Under a robot vacuum, a brush roller 38 mm across turns in a floating housing. We need the frame that keeps it in and comes off by hand. Datum: roller axis over the floor, x along it, y forward, mm; the axis is at z=19. The housing's underside is at z=5, and ahead of y=17 it rises at 25°. It has lugs 8 wide, outer faces at y=±23.5, with ledges on top at z=19, at x=±25 in front and x=±38 behind. The roller fills x=±75. Its end bearing sits in a loose block, 14 square, x=77–85, underside at z=12, which must not drop. A rubber lip, 146 long with a neck 1.56 thick, hangs at y=-17.5. The well around allows x=±96, y=-31 to 29. The robot's belly ahead is at z=7. Door sills must lift the housing, at most 4 N, and never catch it. 500,000 a year.

Door sills decide the front. The frame is 2.2 mm thick with its underside at z = 2.8. From y = 17 the front rises at 25° and ends at y = 28.2, where the underside is at 8.0. That is above the belly at 7, so whatever passes the belly meets a slope and lifts the housing.

The opening is 28 mm wide. At z = 5 the roller is 2 × √(19² − 14²) = 25.7 mm wide, so it turns freely, but its 38 mm cannot fall through.

Four hooks rise to the lugs' ledges and catch by 0.7 mm. The rear ones, 1.4 mm thick, rise 14 mm and are strained by 0.8 %. The front ones stand on the slope and rise only 10.5 mm, so they are 1.2 mm thick and strained by 1.2 %. ABS takes both at every cleaning. Their barbs are sloped so that a pull releases them.

A small post ends 0.05 mm under the bearing block and holds it up. A slot takes the rubber lip. The frame is injection moulded, and a window under each barb lets the tool form it without a slide.

CAD program (FreeCAD, mm):

```python
"""Roller cover."""

import math

import FreeCAD as App
import Part
from FreeCAD import Vector

DRAFT = 0.6


def both(*places):
    """Each place on the right, then its mirror image on the left."""
    return [(side * x, y) for x, y in places for side in (1, -1)]


BARB = 0.7
ROLLER_R = 19
ROLLER_HALF = 77
CORE_HALF = 73
HOOD_R, DECK_BOTTOM, DECK_PLATE_X = 22.5, 5, -81
DECK_LUGS = both((25, HOOD_R), (38, -HOOD_R))
COVER_T, SKID_FOOT, SKID_END, SKID = 2.2, 17, 28.2, 25  # the roller's cover, whose front rises at so many degrees and lifts the deck over a threshold


def prism(points, direction):
    """The polygon through the points, extruded along the direction."""
    points = [Vector(*p) for p in points]
    return Part.Face(Part.makePolygon(points + points[:1])).extrude(Vector(*direction))


def rect(x0, x1, y0, y1, root, tip, radius=0):
    """An upright block from the height root to the height tip, with rounded corners."""
    block = Part.makeBox(x1 - x0, y1 - y0, tip - root, Vector(x0, y0, root))
    if radius:
        upright = [e for e in block.Edges if e.BoundBox.ZLength > (tip - root) / 2]
        block = block.makeFillet(radius, upright)
    return block


def window(centre, width, height, root, tip):
    x, y = centre
    return rect(x - width / 2, x + width / 2, y - height / 2, y + height / 2, root, tip)


def pad(centre, width, height, root, tip):
    """A block from the height root to the height tip, toward which it narrows by the draft."""
    x, y = centre
    a, b = width / 2, height / 2
    lean = (tip - root) * math.tan(math.radians(DRAFT))
    front = prism([(x - a, y - b, root), (x + a, y - b, root), (x + a - lean, y - b, tip), (x - a + lean, y - b, tip)], (0, height, 0))
    side = prism([(x - a, y - b, root), (x - a, y + b, root), (x - a, y + b - lean, tip), (x - a, y - b + lean, tip)], (width, 0, 0))
    return front.common(side)


def hook(at, facing, root, catch, width=8, thick=1.4):
    """A snap arm from the height root, whose barb looks in the direction facing and catches at the height catch, on a ramp that lets go."""
    lean = (catch - root) * math.tan(math.radians(DRAFT))
    crest, tip = catch + BARB, catch + 3.2
    side = [(0, root), (lean, catch), (lean + BARB, crest), (lean + BARB, crest + 0.4), (lean - 0.3, tip), (lean + 0.1 - thick, tip), (-thick - lean, root)]
    arm = prism([(x, -width, z) for x, z in side], (0, 2 * width, 0))
    arm = arm.common(pad((0, 0), 10, width, root, tip))
    arm.Placement = App.Placement(Vector(*at, 0), App.Rotation(Vector(0, 0, 1), facing))
    return arm


def under_skid(lift):
    """All that lies under the roller cover's underside, raised by lift."""
    level = DECK_BOTTOM - COVER_T + lift
    side = [(-40, 0), (40, 0), (40, level + (40 - SKID_FOOT) * math.tan(math.radians(SKID))), (SKID_FOOT, level), (-40, level)]
    return prism([(-100, y, z) for y, z in side], (200, 0, 0))


def cover_window(lug):
    return window((lug[0], lug[1] + math.copysign(0.1, lug[1])), 8, 2.4, under, ROLLER_R)


under = DECK_BOTTOM - COVER_T

cover = rect(DECK_PLATE_X + 0.5, ROLLER_HALF + 11, -HOOD_R - 0.5, SKID_END, under, ROLLER_R, 3)
cover = cover.multiFuse([window(lug, 12, 6.4, under, ROLLER_R) for lug in DECK_LUGS]).removeSplitter()
cover = cover.cut(rect(-ROLLER_HALF + 2, ROLLER_HALF - 2, -14, 14, under, ROLLER_R, 2))
cover = cover.common(under_skid(COVER_T))
cover = cover.cut(window((0, -17.5), 2 * CORE_HALF, 1.6, under, ROLLER_R))
for lug in DECK_LUGS:
    cover = cover.cut(cover_window(lug))

hooks = []
for x, y in DECK_LUGS:
    way = math.copysign(1, y)
    hooks.append(hook((x, y + way * 1.2), -90 * way, DECK_BOTTOM, ROLLER_R, 7, 1.2 if y > 0 else 1.4))
cover = cover.multiFuse(hooks).removeSplitter()
cover = cover.cut(under_skid(0))
cover = cover.fuse(pad((ROLLER_HALF + 4.3, 0), 2, 11, DECK_BOTTOM, ROLLER_R - 7.05))  # holds up the idle cap

result = cover.removeSplitter()
Part.show(result)
```
